Inside the head of a driverless truck, a navigation lidar of 0.6 kg has to stand level and steady above a flat steel head plate. It sits on a levelling plate of about 0.3 kg, whose three M4 screws pass through 6 mm rubber spacers into this bracket. From the lidar's axis, with y toward the front, the screws are at (−31, 31), (31, 31) and (0, −44). The spacers' undersides must be 134 mm above the head plate. A camera 26 mm wide faces forward from a surface 49 mm ahead of the axis, held by M4 screws from behind at 90 and 112 mm above the plate. A beacon hangs below the plate; its screws, 20 mm either side and 26 ahead, must be reachable from above. 200 a year.

The lidar needs a level shelf and the camera an upright face ahead of it, so one bend makes both. The bracket is laser cut from S355, folded and welded to the head plate by its lower edge.

It is 90 mm wide and 5 mm thick. What matters is tilt, since it shifts every range reading. The lidar and its plate, 9 N at 49 mm from the upright, turn the shelf by about 0.02°; 3 mm sheet would give nearly 0.1°. The steady part is levelled out, and only jolts remain. Five millimetres also gives the M4 levelling screws seven turns of thread. The front two holes end 3.5 mm from the bend, where folding would pull a laser-cut hole out of round, so they are drilled and tapped after it.

The shelf is 105 mm long and reaches 12 mm past the rear screw. The upright has two 4.5 mm holes for the camera.

Two 6 mm holes in the shelf stand straight above the beacon's screws and let a long key through while the levelling plate, which covers them, is off.

The part in CadQuery (millimetres):

```python
"""Lidar bracket, drawn in its place on the truck.

z = 0 is the floor, x = 0 the centre line, and y points to the truck's rear, not to its front.
The lidar's axis stands at y = -388, and the head plate's top is at z = 1734.
"""

import cadquery as cq

HEAD_Z = 1731
LIDAR_Y = -388
BEACON_Y = -414
MOUNT_Y = -437
MOUNT_TOP = 1868
MOUNT_T = 5
MOUNT_R = 2.5 * MOUNT_T
CAMERA_SCREW_Z = (1824, 1846)
BEACON_SCREW_X = 20
LEVEL_SCREWS = [(-31, -31), (31, -31), (0, 44)]
SIDES = (1, -1)
CLEAR = {3: 3.4, 4: 4.5, 5: 5.5, 6: 6.6, 8: 9, 10: 11, 12: 13.5}

bracket = (
    cq.Workplane("YZ", origin=(-45, 0, 0))
    .moveTo(LIDAR_Y + 56, MOUNT_TOP)
    .lineTo(MOUNT_Y + MOUNT_R, MOUNT_TOP)
    .tangentArcPoint((MOUNT_Y, MOUNT_TOP - MOUNT_R), relative=False)
    .lineTo(MOUNT_Y, HEAD_Z + 3)
    .lineTo(MOUNT_Y + MOUNT_T, HEAD_Z + 3)
    .lineTo(MOUNT_Y + MOUNT_T, MOUNT_TOP - MOUNT_R)
    .tangentArcPoint((MOUNT_Y + MOUNT_R, MOUNT_TOP - MOUNT_T), relative=False)
    .lineTo(LIDAR_Y + 56, MOUNT_TOP - MOUNT_T)
    .close()
    .extrude(90)
)
bracket = (
    bracket.copyWorkplane(cq.Workplane("XZ", origin=(0, MOUNT_Y, 0)))
    .pushPoints([(0, z) for z in CAMERA_SCREW_Z])
    .hole(CLEAR[4], MOUNT_T)
)
bracket = (
    bracket.copyWorkplane(cq.Workplane("XY", origin=(0, LIDAR_Y, MOUNT_TOP)))
    .pushPoints(LEVEL_SCREWS)
    .hole(4, MOUNT_T)
)
bracket = (
    bracket.copyWorkplane(cq.Workplane("XY", origin=(0, BEACON_Y, MOUNT_TOP)))
    .pushPoints([(s * BEACON_SCREW_X, 0) for s in SIDES])
    .hole(6, MOUNT_T)  # a key reaches the beacon's screws
)

result = bracket
```
